When these toggle pliers lock, the hump of a 3 mm thick link lands on the front of this lever. Pressing the lever's tail must push the hump back and free the toggle.

The lever turns on a 3 mm rivet inside a channel-shaped handle. From the rivet's axis, the hump lands about 21 mm forward and presses toward the handle's floor with 100 N. The floor lies 2.2 mm below the axis there, 5.8 mm below it at the rivet and 11 mm below it 40 mm to the rear. Inside, the handle is 10 mm wide at the rivet and 9.4 mm at the front. It ends 46 mm behind the rivet, and the rear is open for the thumb, which should need less than 100 N. Conditions are damp and oily. We build 20,000 tools a year with one lever each.

The lever reaches 22.7 mm forward and 48.7 mm back. With the hump 21 mm forward, a thumb 45 mm behind the rivet needs 100 × 21 / 45 = 47 N before friction, which leaves margin under 100 N.

It is pressed from 1.5 mm C45 sheet, hardened for the hump's contact and nickel plated. An open channel section without undercuts comes straight off the tool.

At the rivet it is 9.6 mm wide, which leaves 0.2 mm a side in the handle, and its walls are deep enough to surround a 3.2 mm hole. The front narrows to about 7.5 mm and flattens to a shallow dish. This lies on the handle's floor, so the locking load passes straight through the sheet and does not bend the lever.

The tail rises away from the handle's floor to leave about 12 mm of thumb travel. It widens to 13.6 mm, ends in a round tip and stands slightly beyond the handle's end.

CAD program (CadQuery, mm):

```python
"""Release lever. Its rivet's axis runs along z through LEVER_AT, not the origin; y runs to the rear, and the handle's floor lies toward +x."""

from math import hypot
import cadquery as cq

SHEET = 2
GRIP = 7  # half the width of the moving handle at the lever
PIN_D = 3
RUN_PLAY = 0.2
LEVER_HOLE = PIN_D + RUN_PLAY
OPEN = -24
TIP_L = 9
LEVER_TIP = 6.8
LEVER_AT = (-6.3, 67.7)
LEVER_T, LEVER_START, LEVER_END, LEVER_HALF = 1.5, 45, 116.4, GRIP - SHEET - 0.2
LEVER_ROWS = [(LEVER_START - 1, -4.4, 4.3, 3.8), (53, -3.4, 4.5, 3.8), (64, -1.9, LEVER_HALF, 3.8),
              (82, -1.9, LEVER_HALF, 3.8), (95, -3.6, 5.3, 4), (108, -7.5, 10, 4), (LEVER_END + 1, -8, 10, 4)]
LEVER_EDGE = [(-6.5, LEVER_START - 1), (-6.6, 54), (-9.4, 64), (-9.6, 70), (-7.2, 82), (-6.9, 91), (-8.4, 100), (-10.8, 108), (-12, 117)]
LEVER_ROWS = [(*row, OPEN) for row in LEVER_ROWS]


def sizes_at(rows, y):
    """A channel's sizes at y, on smooth curves through its rows that never overshoot them."""
    rates = [[(q - p) / (b[0] - a[0]) for p, q in zip(a, b)] for a, b in zip(rows, rows[1:])]
    slopes = [rates[0], *([2 * p * q / (p + q) if p * q > 0 else 0 for p, q in zip(a, b)] for a, b in zip(rates, rates[1:])), rates[-1]]
    k = min(max(sum(row[0] <= y for row in rows), 1), len(rows) - 1)
    h = rows[k][0] - rows[k - 1][0]
    t = (y - rows[k - 1][0]) / h
    return [a + (b - a) * t * t * (3 - 2 * t) + h * t * (1 - t) * (p * (1 - t) - q * t)
            for a, b, p, q in zip(rows[k - 1], rows[k], slopes[k - 1], slopes[k])][1:]


def oval(rows, y, wall):
    """A channel's section at y, closed across its open side, or the room within that wall."""
    back, half, crown, front = sizes_at(rows, y)
    thick = [wall * hypot(1, (b - a) / 0.02) for a, b in zip(sizes_at(rows, y - 0.01), sizes_at(rows, y + 0.01))]
    a, b, side = back - crown, front + half, half - thick[1]
    return (
        cq.Workplane("XZ", origin=(0, y, 0))
        .moveTo(a, -side)
        .ellipseArc(crown - thick[0], side, -90, 90)
        .lineTo(b, side)
        .ellipseArc(half - thick[3], side, 90, 270)
        .close()
        .val()
    )


def channel(rows, wall=0):
    """The body of a pressed channel along y, or the room within that wall."""
    start, length = rows[0][0], rows[-1][0] - rows[0][0]
    count = round(length / 2.5)
    sections = [oval(rows, start + length * k / count, wall) for k in range(count + 1)]
    return cq.Workplane(obj=cq.Solid.makeLoft(sections))


def spoon(rows, wall, side, start, end, half):
    """An open channel, trimmed to its side view and to a round tip at end."""
    outline = (
        cq.Workplane("YZ")
        .moveTo(start, -half)
        .lineTo(end - TIP_L, -half)
        .ellipseArc(TIP_L, half, -90, 90)
        .lineTo(start, half)
        .close()
        .extrude(25, both=True)
    )
    return channel(rows).cut(channel(rows, wall)).intersect(side).intersect(outline)


side = (
    cq.Workplane("XY")
    .spline(LEVER_EDGE)
    .lineTo(0, LEVER_EDGE[-1][1])
    .lineTo(0, LEVER_EDGE[0][1])
    .close()
    .extrude(10, both=True)
)
pin_hole = cq.Workplane("XY").moveTo(*LEVER_AT).circle(LEVER_HOLE / 2).extrude(10, both=True)
lever = spoon(LEVER_ROWS, LEVER_T, side, LEVER_START, LEVER_END, LEVER_TIP).cut(pin_hole)

result = lever
```
